The line's visible break is a pair of blades per phase, lying either side of a hinge tongue and a fixed jaw, both 12 mm thick. Design one blade. The pair carries 630 A outdoors.

Distances from the hinge's M10 bolt:
- push rod's 10 mm pin: 94 mm
- second M10 bolt: 242 mm
- jaw: 258 to 290 mm; its flat flanks end 9 mm below the hinge axis
- hinge clamp's face: 31 mm behind

Shut, the blades slope 3° down; they open 63° upward. Springs of 19 mm outside diameter press on the pair at both bolts. A silicone cover hooks under the pair's upper edges, 28 mm across.

If the jaw jams, the hook stick puts 250 × 254/78 = 810 N into the push rod. At a 50 kA peak the two blades attract each other with up to 2 × 10⁻⁷ × 25,000²/0.017 = 7,400 N per metre. Three phases make 9,000 blades a year.

Drawn copper channel, 36 × 8 mm and 3 mm thick, only has to be sawn to 306 mm, drilled and silver-plated. Each blade has 138 mm², so the pair runs at 630/276 = 2.3 A/mm², and at 2.9 across the 10.2 mm holes.

The flat back lies on tongue and jaw, and the lips point outward. They raise the stiffness against the blades' attraction from 81 mm⁴ for the bare web to about 520. Whether that is enough at 50 kA has to be tested. The lips also give the cover its edge, and leave 30 mm between them for the springs.

The blade runs 292 mm past the hinge, so it covers the jaw's whole length. Behind the hinge it has 14 mm; its corners sweep 23 mm and clear the clamp by 8 mm.

All three holes lie on the centre line, so the same blade, turned over, fits the other side.

CAD program (OpenSCAD, mm):

```openscad
// Blade.

$fn = 96;

BLADE_L = 292;
BLADE_H = 36;
BLADE_LIP = 8;
BLADE_T = 3;
BLADE_HEEL = 14;
ROD_ARM = 94;
JAW_ARM = 242;
SIDES = [-1, 1];
HOLE_R = 5.1;
eps = 0.01;

// (u, v, corner radius)
BLADE_HALF = [
    [BLADE_H / 2, 0, 2],
    [BLADE_H / 2, BLADE_LIP, 1],
    [BLADE_H / 2 - BLADE_T, BLADE_LIP, 0.5],
    [BLADE_H / 2 - BLADE_T, BLADE_T, 1]
];
BLADE_SECTION = [
    for (s = SIDES, i = [0:3])
        let (p = BLADE_HALF[s > 0 ? i : 3 - i])
        [s * p[0], p[1], p[2]]
];

function xy(p) = [p[0], p[1]];
function unit(v) = v / norm(v);

// A closed outline through (u, v, corner radius), all corners square.
module outline(points) {
    n = len(points);
    steps = $fn / 4;
    polygon([
        for (i = [0:n - 1])
            let (
                p = xy(points[i]),
                r = points[i][2],
                u = unit(xy(points[(i + n - 1) % n]) - p),
                v = unit(xy(points[(i + 1) % n]) - p)
            )
            for (k = [0:steps])
                let (a = 90 * k / steps)
                p + r * (u * (1 - sin(a)) + v * (1 - cos(a)))
    ]);
}

module blade() {
    difference() {
        translate([-BLADE_HEEL, 0, 0])
            rotate([90, 0, 90])
                linear_extrude(BLADE_HEEL + BLADE_L)
                    outline(BLADE_SECTION);
        for (x = [0, ROD_ARM, JAW_ARM])
            translate([x, 0, -eps])
                cylinder(r = HOLE_R, h = BLADE_T + 2 * eps);
    }
}

blade();
```
